A drone's camera tilts between a motor on the right and a free bearing on the left. This part holds that bearing.

It stands on a flat bracket face, the datum, centred on the tilt axis. The bracket has four 3.3 mm holes on a 19 mm circle for M3 screws, which come through by 3.5 mm. The bearing is a 688: 8 mm bore, 16 mm outside, 5 mm wide. Its shaft comes from the far side, and the shaft's flange begins 12.5 mm from the datum and turns with the camera. A lead passes along the axis through the shaft, whose insulating bush has a 9.5 mm flange on the datum side of the bearing.

The bracket's sleeve allows 26 mm of radius. The bearing carries 11 N at 3 g. Note that the motor opposite weighs 91 g, and the frame should balance from side to side. Build rate: 100 a year.

Round, concentric and needing a bearing fit: this is a turned part, from 6061 aluminium bar. Bearing seat and outside are cut in one chucking, so they run true.

It is 12 mm long, which leaves 0.5 mm to the turning flange. The bearing presses into a 15.988 mm seat at the far end, 5 mm deep with a 0.4 mm lead-in, and stops on a shoulder 1.5 mm wide. Behind that a 13 mm bore gives room for the bush's flange and the lead.

Four M3 threads, 5 mm deep, open on the datum face. They end 2 mm before the bearing seat, so the screws cannot distort it.

I leave the disc full, at 44 mm diameter with 1 mm chamfers. It weighs about 43 g and so offsets nearly half of the motor on the other side.

CAD program (build123d, mm):

```python
"""Idler housing."""

import math
from build123d import *

M3 = 3
EDGE = 0.4  # lead-in of bores and shafts
DRIVE_D = 44
DRIVE_BASE_PCD = 19
IDLER_L = 12
IDLER_BEARING = (8, 16, 5)
IDLER_TAP, IDLER_PRESS = 5, 0.012
ON = (Align.CENTER, Align.CENTER, Align.MIN)
CUT = Mode.SUBTRACT


def polar(radius, angle, side=0):
    """The point at a radius and angle, moved sideways."""
    c, s = math.cos(math.radians(angle)), math.sin(math.radians(angle))
    return radius * c - side * s, radius * s + side * c


def bolt_circle(diameter):
    return [polar(diameter / 2, 45 + 90 * k) for k in range(4)]


def half_section(points):
    """The half section of a round piece, from (radius, height) corners."""
    with BuildSketch(Plane.XZ) as section:
        Polygon(*points, align=None)
    return section.sketch


def bores(points, diameter, z0, z1):
    with Locations(*[(x, y, z0) for x, y in points]):
        Cylinder(diameter / 2, z1 - z0, align=ON, mode=CUT)


IDLER_SEAT_Z = IDLER_L - IDLER_BEARING[2]
IDLER_SECTION = [(DRIVE_D / 2 - 1, 0), (DRIVE_D / 2, 1), (DRIVE_D / 2, IDLER_L - 1), (DRIVE_D / 2 - 1, IDLER_L)]
IDLER_SEAT_R = (IDLER_BEARING[1] - IDLER_PRESS) / 2
IDLER_BORE = [(IDLER_SEAT_R + EDGE, IDLER_L), (IDLER_SEAT_R, IDLER_L - EDGE), (IDLER_SEAT_R, IDLER_SEAT_Z), (IDLER_BEARING[1] / 2 - 1.5, IDLER_SEAT_Z), (IDLER_BEARING[1] / 2 - 1.5, 0)]

with BuildPart() as housing:
    revolve(half_section(IDLER_SECTION + IDLER_BORE), Axis.Z)
    bores(bolt_circle(DRIVE_BASE_PCD), M3, 0, IDLER_TAP)

result = housing.part
```
